The warning flag of a pavement robot flies on a glass-fibre pole. The pole needs a foot, so that it can be taken off for transport and replaced when a renter breaks it.

- Pole: 8 mm rod; it must end at least 10 mm above the bracket.
- Bracket: aluminium, with a flat top and an upright M8 thread, 18 mm deep.
- The pole's tip is 734 mm above the bracket's top. Reckon with a 20 N sideways pull there, from a hand or a branch.
- The robot's side wall is 24 mm from the pole's axis.
- It must not work loose or rust fast in the bracket; one spanner should do.
- Rain and road salt, 100 a year.

A sideways pull of 20 N at 734 mm gives 14.7 N m at the bracket. An M8 shank alone would bend, so a shoulder has to carry it. I turn the ferrule from 14 mm hexagon bar and leave about 6 mm of hexagon at the bottom: it is both the spanner's grip and the seat. With its edge 7 mm from the axis, the thread must hold at least 2.1 kN so that the ferrule cannot tip.

The shank is 15 mm long and ends short of the hole's bottom. A relief of 6.4 mm diameter, 2 mm wide, lets the seat pull down flat. Nothing in the ferrule's shape locks the thread, and salt water between stainless steel and aluminium would eat the bracket's thread and jam it. So the shank goes in with medium thread locker all along its thread: it holds against shaking, keeps the water out and still gives way to a spanner. Once broken loose it no longer locks or seals, so each time the pole goes back on, both threads are brushed clean and the shank gets fresh locker.

Above the hexagon the body is 12 mm round and ends 52 mm up, with a tapered lip. The socket is 8.1 mm across and 40 deep, five pole diameters for the adhesive. Near its bottom the tube sees 14.4 N m on 134 mm³, or 107 MPa. Stainless 303 takes that, turns well and rusts only slowly in salt.

The model, in build123d:

```python
"""Pole ferrule."""

import math
from build123d import *

pole_d = 8
holder_z = 476
holder_h = 40
ferrule_d = 12
ferrule_h = 52
ferrule_af = 14
pole_foot = holder_z + holder_h + 12


def tan(angle):
    return math.tan(math.radians(angle))


UNDER = (Align.CENTER, Align.CENTER, Align.MAX)


def spin(profile, mode=Mode.ADD):
    """Revolves a profile of (diameter, z) about Z."""
    with BuildSketch(Plane.XZ) as section:
        Polygon(*[(d / 2, z) for d, z in profile], align=None)
    revolve(section.sketch, Axis.Z, mode=mode)


def hexagon(af, z0, z1, mode=Mode.ADD):
    with BuildSketch(Plane.XY.offset(z0)) as outline:
        RegularPolygon(af / 2, 6, major_radius=False)
    extrude(outline.sketch, z1 - z0, mode=mode)


def on(plane, spots):
    """Places on a plane, or on the level z = plane."""
    base = Pos(0, 0, plane) if isinstance(plane, (int, float)) else plane.location if isinstance(plane, Plane) else plane
    return [base * Pos(*spot) for spot in spots]


def holes(places, d, depth, above=0):
    with Locations(*[place * Pos(0, 0, above) for place in places]):
        Cylinder(d / 2, depth + above, align=UNDER, mode=Mode.SUBTRACT)


def blind_holes(places, d, depth):
    holes(places, d, depth)
    with Locations(*[place * Pos(0, 0, -depth) for place in places]):
        Cone(0, d / 2, d / 2 * tan(20), align=UNDER, mode=Mode.SUBTRACT)


relief_d, relief_w = 6.4, 2  # M8 thread relief
ferrule_shank = [(6.2, -15), (8, -14.1), (8, 0), (ferrule_af + 4, 0)]
ferrule_top = [(ferrule_d - 2, ferrule_h), (ferrule_d, ferrule_h - 3), (ferrule_d, 7), (ferrule_af + 4, 6)]
socket_depth = holder_z + holder_h + ferrule_h - pole_foot

with BuildPart() as ferrule:
    spin([(0, ferrule_shank[0][1]), *ferrule_shank, *ferrule_top[::-1], (0, ferrule_h)])
    hexagon(ferrule_af, -20, ferrule_h, Mode.INTERSECT)
    spin([(relief_d, -relief_w), (9, -relief_w), (9, 0), (relief_d, 0)], Mode.SUBTRACT)
    blind_holes(on(ferrule_h, [(0, 0)]), pole_d + 0.1, socket_depth)

result = ferrule.part
```
